- Seals and holds the lower end of a steering tube where it passes a survey boat's ABS bottom. It also leads heat into the river.
- Datum: steering axis, outer face of the bottom, heights upward.
- Bottom: 46 mm hole. Hull, inner doubler (80 mm across) and sealant together vary from 9 to 13 mm.
- No screw may pass through the bottom.
- Tube: 28 mm, with a bonded 27 mm spigot from −8 to +19.5, where its shoulder rests. The tube's end must stay proud, because it carries a bearing.
- A cooling plate with a 29 mm bore is screwed on top by four M4 on a 36 mm circle, and brings 21 W.
- Side load from the lower bearing: 95 N.
- Always in river water; 120 parts a year.

Without screws through the bottom, the part becomes a through-hull fitting: a flange outside and a threaded boss inside, with a ring nut. Aluminium 6061 carries the 21 W to the water. It is turned from bar, with sealing face, thread and bore cut in one chucking so that they are square to each other, then anodised.

The flange is 58 mm across and 7 mm thick, which leaves the tube 1 mm proud. Its lower edge is tapered. The boss is threaded M45 × 1.5 and passes the 46 mm hole. Its thread starts 9 mm above the flange's face and ends at 19.5 mm, so a 6 mm nut seats anywhere in the 9 to 13 mm range.

The top at 19.5 mm meets the tube's shoulder and the cooling plate. Four M4 holes there are blind, 8.5 mm of thread deep, so they open no path for water.

The part in build123d (millimetres):

```python
"""Tube flange. A through-hull fitting: its threaded boss passes bottom and doubler, and stands above its ring nut. The cooling plate seats on the boss alone. z = 0 is the flange's underside, 7 below the outer face of the bottom."""

from math import cos, radians, sin
from build123d import *

PITCH = {3: 0.5, 4: 0.7, 5: 0.8, 6: 1, 8: 1.25}
THREAD_DEPTH = {3: 8, 4: 8.5}  # of blind holes in aluminium
TUBE_END_D = 27
MOUNT_D, MOUNT_T, MOUNT_PCD = 58, 7, 36
BOSS_D = 45
BOSS_L = 19.5
MOUNT_H = MOUNT_T + BOSS_L
BOSS_RELIEF = (42.6, MOUNT_T + 6, 3)
MOUNT_OUTSIDE = [(MOUNT_D - 5, 0), (MOUNT_D, 4), (MOUNT_D, MOUNT_T), (BOSS_D, MOUNT_T), (BOSS_D, MOUNT_H - 1), (BOSS_D - 2, MOUNT_H)]
MOUNT_INSIDE = [(TUBE_END_D + 0.6, 0), (TUBE_END_D, 0.3), (TUBE_END_D, MOUNT_H - 0.3), (TUBE_END_D + 0.6, MOUNT_H)]


def ring_of(diameter, count, start=0):
    return [(diameter / 2 * cos(radians(start + 360 * k / count)), diameter / 2 * sin(radians(start + 360 * k / count))) for k in range(count)]


MOUNT_BOLTS = ring_of(MOUNT_PCD, 4, 45)


def turned(profile, axis=Axis.Z):
    """A solid of revolution from (diameter, place) points."""
    corners = [(d / 2, s, 0) if axis == Axis.Y else (d / 2, 0, s) for d, s in profile]
    return Solid.revolve(Face(Wire.make_polygon(corners)), 360, axis)


def groove(root, start, width, outside=100):
    return [(root, start), (outside, start), (outside, start + width), (root, start + width)]


def tapped(d):
    """A blind tapped hole down from z = 0; the core hole goes three pitches deeper."""
    depth = THREAD_DEPTH[d]
    core, bottom = d - PITCH[d], -depth - 3 * PITCH[d]
    return turned([(0, 0), (d, 0), (d, -depth), (core, -depth), (core, bottom), (0, bottom - 0.3 * core)])


with BuildPart() as flange:
    add(turned(MOUNT_OUTSIDE + MOUNT_INSIDE[::-1]))
    add(turned(groove(*BOSS_RELIEF)), mode=Mode.SUBTRACT)
    with Locations(*[(x, y, MOUNT_H) for x, y in MOUNT_BOLTS]):
        add(tapped(4), mode=Mode.SUBTRACT)

result = flange.part
```
